We need the crank that swings a walking toy's leg, one at each end of a small spring motor's output shaft, 4,000 a year.

Measure outward from the motor's case. The shaft's end is 2 mm round with two flats 1.3 mm apart; it begins at a shoulder 0.15 mm out and is 2.3 mm long. The leg is a flat blade from 2.65 to 4.25 mm out, with a slot 1.8 mm wide pointing at its hip, 12.8 mm above the shaft. The foot, 24 mm below the hip, must swing 3.4 mm each way.

The motor gives 1.4 mN m at most, so nothing may rub. A finger on the foot can put 44 N sideways on whatever runs in the slot. The two cranks must end up exactly half a turn apart without a jig.

The swing sets the throw: 12.8 x 3.4 / 24 = 1.8 mm. At that radius I put a 1.6 mm pin, which has 0.2 mm of play in the slot, on a disc 5.8 mm across. Disc and pin in one zinc die casting save a press fit that this size has no room for.

The disc is 2.35 mm thick, from the shaft's shoulder to 0.15 mm short of the blade. The pin is 1.9 mm long and ends 0.15 mm past the blade. With 44 N at the blade's middle, its root sees 44 x 0.95 / 0.40 = 104 MPa, which zinc stands.

The bore copies the shaft's two flats, 0.03 mm under size for a press fit, with a small lead-in at the back. The flats lie across the pin's direction. That leaves only two angles, half a turn apart, so the fitter need only see that the two pins point opposite ways. It also keeps 0.36 mm of metal between bore and pin, where a round bore would leave almost none.

The part in OpenSCAD (millimetres):

```openscad
/*
Crank. Pressed on the flats of the motor's shaft, up to their shoulder; the flats set the two half a turn apart.

Z runs outward along the shaft from the disc's back, which lies on the shoulder, 0.15 mm out from the motor's case.
*/

$fn = 96;

CASE_W = 7.5;
CRANK_SHAFT_D = 2;
CRANK_FLATS = 1.3;
LEAD_IN = 0.2;
END_PLAY = 0.15;
HIP_PLAY = 0.05;
HIP_W = 4.2;
LEG_T = 1.6;
THROW = 1.8;
CRANK_PIN_D = 1.6;
CRANK_D = 5.8;
CRANK_TIGHT = 0.03;
LEG_X = CASE_W / 2 + HIP_PLAY + HIP_W;  // outer face of the leg's blade, from the motor's middle
CRANK_X = CASE_W / 2 + END_PLAY;
CRANK_T = LEG_X - LEG_T - END_PLAY - CRANK_X;
eps = 0.01;

// Half the pocket's lengthwise section, widened at the mouth in the disc's back.
module mouth(half_width, lead) {
    polygon([
        [0, -eps],
        [half_width + lead + eps, -eps],
        [half_width, lead],
        [half_width, CRANK_T + eps],
        [0, CRANK_T + eps]
    ]);
}

// Stands on z = 0, with its root sunk by eps.
module peg(d, length) {
    rotate_extrude()
        polygon([
            [0, -eps],
            [d / 2, -eps],
            [d / 2, length - LEAD_IN],
            [d / 2 - LEAD_IN, length],
            [0, length]
        ]);
}

// The pocket for the motor's output ends: a round bore between two flats.
module two_flats(under = 0, lead = 0) {
    intersection() {
        rotate_extrude()
            mouth((CRANK_SHAFT_D - under) / 2, lead);
        rotate([90, 0, 90])
            linear_extrude(height = CRANK_D, center = true)
                union() {
                    mouth((CRANK_FLATS - under) / 2, lead);
                    mirror([1, 0]) mouth((CRANK_FLATS - under) / 2, lead);
                }
    }
}

module crank() {
    difference() {
        cylinder(h = CRANK_T, d = CRANK_D);
        two_flats(CRANK_TIGHT, LEAD_IN / 2);
    }
    translate([0, THROW, CRANK_T])
        peg(CRANK_PIN_D, LEG_T + 2 * END_PLAY);
}

crank();
```
